Wires run through the hinge of a folding drone arm, and the hole's metal edge would cut them in time. Design the piece that protects them there.

The hole is 13 mm across and 7 mm long, in an aluminium wall. Take z = 0 at the wall's hinge-side face, with z = 7 at the other face. Beyond z = 7 is the arm's tube, 27 mm inside. Before z = 0 is a 25 mm bore, which swings away by 80 degrees as the arm folds; the wires then bend over the edge at z = 0. The wall's own hinge tongue, 14 mm wide, also runs out on that side, with its flat top 7 mm from the hole's axis.

Two 4.5 mm wires and one 2.5 mm lead pass together in a bundle 11.2 mm across. The piece goes in from the tube's side before the tube is fitted, and can't be reached afterwards, so it must stay put by itself. We need 400 a year.

The bundle takes 11.2 mm of a 13 mm hole, so there is under 1 mm of wall to work with. Acetal is slippery, tough and turns cleanly at that thickness.

The bore is 11.5 mm. The body is 13.2 mm across, a light press in the hole, which leaves a 0.85 mm wall. A 16 mm flange, 1 mm thick, stops against the tube-side face.

At the hinge side a barb 13.5 mm across snaps out behind the wall, 0.1 mm clear of it. With the flange it holds the bush both ways without glue. Its radius of 6.75 mm clears the tongue by 0.25 mm. The nose tapers from the barb to 12.9 mm so that it enters the hole easily.

The nose stands 1.5 mm proud of the wall, so the wires bend over plastic and never touch the metal edge. Its mouth has a 0.25 mm chamfer. Everything is round about one axis, so it is turned and parted from rod.

CAD program (CadQuery, mm):

```python
"""Cable bush. A barbed liner that keeps the wires off the hole's edge as the arm folds; z = 0 is the wall's hinge-side face."""

import cadquery as cq

BUTT_X = 27
CABLE_BORE = 13
TUBE_X = 34
LINER_BORE, LINER_SEAT, LINER_BARB, LINER_FLANGE, LINER_NOSE = 11.5, CABLE_BORE + 0.2, CABLE_BORE + 0.5, (16, 1), 1.5

LINER_L = TUBE_X - BUTT_X
LINER_OUTSIDE = [(CABLE_BORE / 2 - 0.05, -LINER_NOSE), (LINER_BARB / 2, -0.5), (LINER_BARB / 2, -0.1), (LINER_SEAT / 2, -0.1), (LINER_SEAT / 2, LINER_L),
                 (LINER_FLANGE[0] / 2, LINER_L), (LINER_FLANGE[0] / 2, LINER_L + LINER_FLANGE[1])]

r = LINER_BORE / 2

result = (
    cq.Workplane("XZ")
    .polyline([*LINER_OUTSIDE, (r, LINER_L + LINER_FLANGE[1]), (r, 0.25 - LINER_NOSE), (r + 0.25, -LINER_NOSE)])
    .close()
    .revolve(360, (0, 0, 0), (0, 1, 0))
)
```
